The dust container of a robot vacuum, holding at least 40 ml, drops into a bay of 82 × 133 mm centred at x −12.5 (x from the body's centre to the tail, z from the floor). Dust enters by an 8 × 49 mm mouth at x −45.5, through 3 mm foam lying at z 6. Air leaves to a 26 mm fan eye at (10, −2), through 3 mm foam lying at z 18; the blower fills the space below, about 30 mm round that point. A roller housing reaches z 12 at x −29.3, and screw bosses z 8.6 at (−48, ±31) and (−31, ±13.2). A filter plate 1.5 mm thick lies at z 25; its lifting tab, 14 mm wide at y 39, reaches back to x 5.6. The lid's face is at z 30 with a 2 mm foam seal, its skirt, 79.3 × 130.3 mm inside, reaches down round the tub to z 24, and its hooks catch at z 19, x −12.5, y ±65.2. Sprung latches press inward at x −21.5, z 23, to y ±65.1. A switch at y −50, z 11.7 senses the bin: its plunger reaches forward to x −6.5, and the seated tub must push it back to x −5.1. The bin lifts out with under 10 N. Make 30,000 a year.

The tub must be deep where it can and shallow over the blower, so it is an injection moulding in ABS with walls of 1.4 mm.

Its front floor is at z 8 and its rear floor at z 20, each squeezing its foam from 3 to 2 mm. A chimney round the mouth rises to z 21, so dust can't fall back out while the bin is level; the mouth has no flap, and a tipped bin can spill. The chamber below that lip is about 43 × 125 × 11.6 mm, or 62 ml. Chimney, blower and domes take 13 of that, which leaves about 49.

Below the filter the wall thickens by 0.9 mm to form its seat, and two beads of 0.24 mm hold the plate down. The rim ends at z 28.6 and squeezes the lid's seal by 30 %.

Lugs on the short sides engage the latches by 1 mm on 35° ramps. Others take the lid's hooks, with dents below for a fingernail. Two slides form them.

CAD program (build123d, mm):

```python
"""Bin tub."""

import math
from functools import cache
from build123d import *

RIGHT, LEFT = SIDES = (1, -1)
DRAFT = 0.6
WALL, THIN = 2, 1.5  # outer and inner walls of the robot's body; the tub's own are TUB_WALL
THIN_R = THIN / 2
ROOT_R = 0.5
CUT = Mode.SUBTRACT
HALF_LENGTH, HALF_WIDTH, BOW_R, CORNER_R = 128, 114, 500, 48
TOP = 32
SMALL_BOSS = 4.4
LID_X = -12.5
LID_LENGTH = 87
LID_WIDTH = 138
LID_R = 14
TUB_INSET = 4
TUB_LOW, TUB_HIGH, TUB_RIM, TUB_STEP_X, TUB_WALL = 8, 20, 28.6, -5, 1.4  # it holds about 49 ml below the chimney's lip
DIVIDER_X = TUB_STEP_X - TUB_WALL
FILTER_SEAT = 25
FRAME_THICK = 1.5
CHIMNEY_TOP = 21
FILTER_TAB = (39, 12, 14)
FILTER_BEAD = 0.24
HOOK_WIDTH = 8
HOOK_FACE = 65.2
HOOK_BITE = 0.7
HOOK_TIP, HOOK_CATCH, HOOK_EYE, DENT_FOOT, DENT_Y = 17, 19, (4.4, 2.8), 11, 63.8
LATCH_X = -21.5
LATCH_NOSE = 3.6
LUG_Y = 66.1
LUG_Z = 21.2
LATCH_RAMP = 35
THROAT_X = (-49.5, -41.5)
SLOT_HALF = 24.5
INLET_SCREWS = [(x, s * y) for x, y in ((-48, 31), (-31, 13.2)) for s in SIDES]
INLET_BOSS_TOP = 8.6
ROLLER_X = -29.3
ROLLER_WELL, ROLLER_WELL_TOP = (5.5, 4.6), 12
FAN_X = 10
FAN_Y = -2
EYE_D = 26
SCROLL_R = (23.5, 30.5)
SCROLL_ANGLES = (12, 302)
DUCT_Y = (-16, 3)
DUCT_END = 114
FAN_AXIS = [(FAN_X, FAN_Y)]


def tan(degrees):
    return math.tan(math.radians(degrees))


def polar(r, degrees, x=0, y=0):
    return x + r * math.cos(math.radians(degrees)), y + r * math.sin(math.radians(degrees))


def rect(x0, x1, y0, y1, r=0):
    with BuildSketch() as s:
        with Locations(((x0 + x1) / 2, (y0 + y1) / 2)):
            Rectangle(abs(x1 - x0), abs(y1 - y0))
        if r:
            fillet(s.vertices(), r)
    return s.sketch


def pad(x, y, length, width, r=0):
    return rect(x - length / 2, x + length / 2, y - width / 2, y + width / 2, r)


def discs(points, d):
    with BuildSketch() as s:
        with Locations(*[p[:2] for p in points]):
            Circle(d / 2)
    return s.sketch


def poly(points, r=0):
    with BuildSketch() as s:
        Polygon(*points, align=None)
        if r:
            fillet(s.vertices(), r)
    return s.sketch


def drafted(sketch, z0, z1, draft=DRAFT):
    """The solids of a sketch that is true at z0 and narrows by the draft on its way to z1."""
    solids = [Solid.extrude(Pos(0, 0, z0) * face, (0, 0, z1 - z0)) for face in sketch.faces()]
    if draft:
        neutral = Plane((0, 0, z0), z_dir=(0, 0, z1 - z0))
        solids = [s.draft([f for f in s.faces() if abs(f.normal_at().Z) < 0.5], neutral, draft) for s in solids]
    return Part(solids)


def pull(sketch, z0, z1, draft=DRAFT, mode=Mode.ADD):
    """Drafted extrusion."""
    add(drafted(sketch, z0, z1, draft), mode=mode)


def block(sketch, z0, z1, mode=Mode.ADD):
    """Straight extrusion."""
    extrude(Pos(0, 0, z0) * sketch, amount=z1 - z0, dir=(0, 0, 1), mode=mode)


def along_x(sketch, x0, x1, mode=Mode.ADD):
    """Extrudes a sketch drawn in (y, z)."""
    extrude(Plane.YZ.offset(x0) * sketch, amount=x1 - x0, dir=(1, 0, 0), mode=mode)


def along_y(sketch, y0, y1, mode=Mode.ADD):
    """Extrudes a sketch drawn in (x, z)."""
    extrude(Plane.XZ.offset(-y0) * sketch, amount=y1 - y0, dir=(0, 1, 0), mode=mode)


def level(part, z):
    """The edges of a piece that lie at this height."""
    return part.edges().filter_by(lambda e: all(abs(e.position_at(t).Z - z) < 1e-4 for t in (0, 0.5, 1)))


def inside_corners(part, z):
    return level(part, z).filter_by(Edge.is_interior)


def rooted(features, z, r=ROOT_R):
    """Walls, ribs or bosses with a radius where they stand on the face at z."""
    floor = drafted(plan(-10), z, z + math.copysign(WALL, z - features.center().Z), 0)
    with BuildPart() as p:
        add([floor, features])
        fillet(inside_corners(p, z), r)
        add(floor, mode=CUT)
    return p.part


@cache
def plan(inset=0, shift=0):
    """The robot's outline, a rounded square: bowed nose and tail, straight sides; shift moves it toward the tail."""
    cy, r = HALF_WIDTH - CORNER_R, CORNER_R - inset
    turn = math.degrees(math.asin(cy / (BOW_R - CORNER_R)))
    cx = polar(BOW_R - CORNER_R, turn, HALF_LENGTH - BOW_R)[0]
    (ax, ay), (bx, by) = polar(r, turn, cx, cy), polar(r, 45, cx, cy)
    with BuildSketch() as s:
        with BuildLine():
            for i in SIDES:
                ThreePointArc((i * ax, ay), (i * (HALF_LENGTH - inset), 0), (i * ax, -ay))
                Line((-cx, i * (cy + r)), (cx, i * (cy + r)))
                for j in SIDES:
                    ThreePointArc((i * ax, j * ay), (i * bx, j * by), (i * cx, j * (cy + r)))
        make_face()
    return Pos(shift, 0) * s.sketch


def lid(inset=0):
    return pad(LID_X, 0, LID_LENGTH - 2 * inset, LID_WIDTH - 2 * inset, LID_R - inset)


@cache
def scroll(grow=0):
    """The volute, three tangent arcs that widen from the tongue, and its duct to the tail."""
    (r0, r1), (a0, a1) = SCROLL_R, SCROLL_ANGLES
    at = lambda f: polar(r0 + (r1 - r0) * f + grow, a0 + (a1 - a0) * f, FAN_X, FAN_Y)
    left, right, end = DUCT_Y[0] - grow, DUCT_Y[1] + grow, DUCT_END + max(grow - THIN, 0)
    with BuildSketch() as s:
        with BuildLine():
            arc = ThreePointArc(at(0), at(1 / 6), at(1 / 3))
            for f in (2 / 3, 1):
                arc = TangentArc(arc @ 1, at(f), tangent=arc % 1)
            knee = arc @ 1 + (arc % 1) * ((left - (arc @ 1).Y) / (arc % 1).Y)
            Polyline(arc @ 1, knee, (end, left), (end, DUCT_Y[1] - 1), at(0))
        make_face()
        add(rect(FAN_X, end, left, right))
    return s.sketch


def frame_outline(inset=0):
    return lid(TUB_INSET + TUB_WALL + inset) & rect(-70, DIVIDER_X + TUB_WALL - inset, -80, 80)


def filter_tab(grow=0):
    y, length, width = FILTER_TAB
    return rect(DIVIDER_X - 2, DIVIDER_X + length + grow, y - width / 2 - grow, y + width / 2 + grow, 1.5)


def tub_body(inset):
    """Deep dust chamber in front of the blower, with a ramp for the bin switch and domes over the roller well and the inlet's screws; shallow behind."""
    with BuildPart() as p:
        pull(lid(TUB_INSET + inset), TUB_RIM, TUB_LOW + min(inset, TUB_WALL))
        inset = min(inset, TUB_WALL)
        step, dome = TUB_STEP_X - inset, ROLLER_WELL_TOP + 0.4
        pull(rect(step, 40, -80, 80) + (scroll(THIN + 0.8 + inset) & rect(-70, 0, -80, 80)), TUB_HIGH + inset, 0, -DRAFT, CUT)
        along_y(poly([(step - 2, TUB_LOW), (step + 2, TUB_LOW), (step + 2, TUB_LOW + 9)]), -80, 80, CUT)
        pull(rect(ROLLER_X - ROLLER_WELL[0] - 2 - inset, 0, -ROLLER_WELL[1] - 2 - inset, ROLLER_WELL[1] + 2 + inset, 1 + inset), dome + inset, 0, -DRAFT, CUT)
        if inset == TUB_WALL:
            fillet(level(p, TUB_LOW + inset), THIN_R)
        elif not inset:
            fillet(inside_corners(p, TUB_HIGH) + inside_corners(p, dome), THIN_R)
        block(discs(INLET_SCREWS, SMALL_BOSS + 1 + 1.6 * inset), TUB_LOW, INLET_BOSS_TOP + 0.4 + inset, CUT)
    return p.part


def on_side(side, profile, x, width, mode=Mode.ADD):
    """Extrudes a profile of (distance from the middle, z) on one side of the bin."""
    along_x(poly([(side * y, z) for y, z in profile]), x - width / 2, x + width / 2, mode)


throat, frame_top = rect(*THROAT_X, -SLOT_HALF, SLOT_HALF, 0.5), FILTER_SEAT + FRAME_THICK
wall, inner = LID_WIDTH / 2 - TUB_INSET - 0.5, LID_WIDTH / 2 - TUB_INSET - TUB_WALL
with BuildPart() as p:
    add(tub_body(0))
    add(tub_body(TUB_WALL + 0.9) - drafted(rect(DIVIDER_X, 40, -80, 80), FILTER_SEAT, 0, -DRAFT) - drafted(pad(0, 0, 200, 200), FILTER_SEAT, TOP, 0), mode=CUT)
    block(frame_outline() + filter_tab(0.3), FILTER_SEAT, frame_top, CUT)
    pull(lid(TUB_INSET + TUB_WALL) & rect(DIVIDER_X + TUB_WALL + 1, 40, -80, 80), frame_top, TUB_HIGH + TUB_WALL, DRAFT, CUT)
    pull(lid(TUB_INSET + TUB_WALL), frame_top, TUB_RIM, -DRAFT, CUT)
    fillet(inside_corners(p, TUB_HIGH + TUB_WALL), THIN_R)
    # inlet chimney and outlet
    chimney = rect(THROAT_X[0] - 1.2, THROAT_X[1] + 1.2, -SLOT_HALF - 1.2, SLOT_HALF + 1.2, 1.5)
    add(rooted(drafted(chimney, CHIMNEY_TOP, TUB_LOW + 1, -DRAFT), TUB_LOW + TUB_WALL, THIN_R))
    pull(throat, TUB_LOW, CHIMNEY_TOP, DRAFT, CUT)
    block(discs(FAN_AXIS, EYE_D), TUB_HIGH, TUB_HIGH + TUB_WALL, CUT)
    # lugs for the latches and for the lid's hooks, dents that let a fingernail under the hooks, and beads that hold the filter
    rise, crest, bead = (LUG_Y - wall) / tan(LATCH_RAMP), HOOK_FACE + HOOK_BITE, inner - FILTER_BEAD
    for s in SIDES:
        on_side(s, [(wall, LUG_Z - 0.3 - rise), (LUG_Y, LUG_Z - 0.3), (LUG_Y, LUG_Z), (wall, LUG_Z + rise)], LATCH_X, LATCH_NOSE + 1.4)
        on_side(s, [(wall, HOOK_CATCH), (crest, HOOK_CATCH), (crest, HOOK_CATCH + 0.4), (wall, HOOK_CATCH + HOOK_EYE[1])], LID_X, HOOK_EYE[0] - 0.6)
        on_side(s, [(HOOK_FACE, DENT_FOOT), (DENT_Y, DENT_FOOT + 4), (DENT_Y, HOOK_TIP + 1), (HOOK_FACE, HOOK_TIP + 1.2)], LID_X, HOOK_WIDTH, CUT)
        on_side(s, [(inner + 0.2, frame_top - 0.2), (bead, frame_top + FILTER_BEAD), (bead, frame_top + 0.6), (inner + 0.2, frame_top + 1.4)], ROLLER_X, 8)

result = p.part
```
